- The moving half of a robot base's end stop: a pin on the turning shoulder strikes it, and it slides on against a buffer.
- Datum: the base's axis, at the floor of a curved track.
- Track: 83.5 mm mean radius, 23 mm wide, with round ends whose middles lie 106 degrees to either side of centre. Each end holds a buffer that needs 76 degrees up to that middle.
- A 4 mm roof plate lies 17 mm above the floor. It is cut away outside 78 mm radius, for 36 degrees to either side of centre.
- The pin is 12 mm thick, at 85 mm radius, and hangs from 33 mm down to 23 mm above the floor. From opposite the track's centre it should turn 172 degrees before contact.
- Blow: about 7 kN along the track, more if a buffer bottoms.
- 300 a year.

The pin strikes about 27 mm above the floor, while the buffer pushes back at about 8. That couple, 7 kN × 19 mm = 130 N m, tries to tip the dog. So its foot is long, 60 degrees of the track, and the roof holds it down with about 130 / 0.083 = 1.6 kN. It has 0.3 mm of play to each wall and to the roof.

The tooth rises to 31.5 mm, 1.5 under the shoulder, and overlaps the pin by 8.5 mm. It is 12 mm thick: half of it and half the pin take 8 degrees, which puts contact at 172.

Struck at its tip, the 13 × 12 mm tooth sees 7,000 × 14.8 / 312 = 330 MPa. Hardened 42CrMo4 leaves a reserve for a bottomed buffer. Foot and tooth are milled in one, with a 1 mm fillet at the root.

The part in CadQuery (millimetres):

```python
"""J1 stop dog. Its long foot is guided by both walls of the track, its floor and the roof plate."""

import math
import cadquery as cq

RED_1_FRONT, RED_1_FLANGE = 16, 12
J1_Z = 208  # output face
DECK_Z = J1_Z - RED_1_FRONT - RED_1_FLANGE
TRACK_R = 83.5
TRACK_W = 23
TRACK_Z = DECK_Z - 5
DOG_TURN, DOG_PLAY, DOG_CORNER, DOG_ROOT = 30, 0.3, 2, 1
DOG_H = DECK_Z + RED_1_FLANGE - TRACK_Z - DOG_PLAY
DOG_TOOTH, TOOTH_R = (13, 12, 31.5), 86


def sector(inner, outer, turn, height, corner):
    """Part of a ring about the origin, turned equally far to both sides of x."""
    c, s = math.cos(math.radians(turn)), math.sin(math.radians(turn))
    return (
        cq.Workplane("XY")
        .moveTo(inner * c, -inner * s)
        .threePointArc((inner, 0), (inner * c, inner * s))
        .lineTo(outer * c, outer * s)
        .threePointArc((outer, 0), (outer * c, -outer * s))
        .close()
        .extrude(height)
        .edges("|Z")
        .fillet(corner)
    )


width, thick, height = DOG_TOOTH
foot = sector(
    TRACK_R - TRACK_W / 2 + DOG_PLAY, TRACK_R + TRACK_W / 2 - DOG_PLAY, DOG_TURN, DOG_H, DOG_CORNER
)
tooth = (
    cq.Workplane("XY")
    .center(TOOTH_R, 0)
    .rect(width, thick)
    .extrude(height)
    .edges("|Z")
    .fillet(DOG_CORNER)
)
root = cq.selectors.BoxSelector(
    (TOOTH_R - width / 2 - 1, -thick / 2 - 1, DOG_H - 1),
    (TOOTH_R + width / 2 + 1, thick / 2 + 1, DOG_H + 1),
    boundingbox=True,
)
dog = foot.union(tooth).edges(root).fillet(DOG_ROOT)

result = dog
```
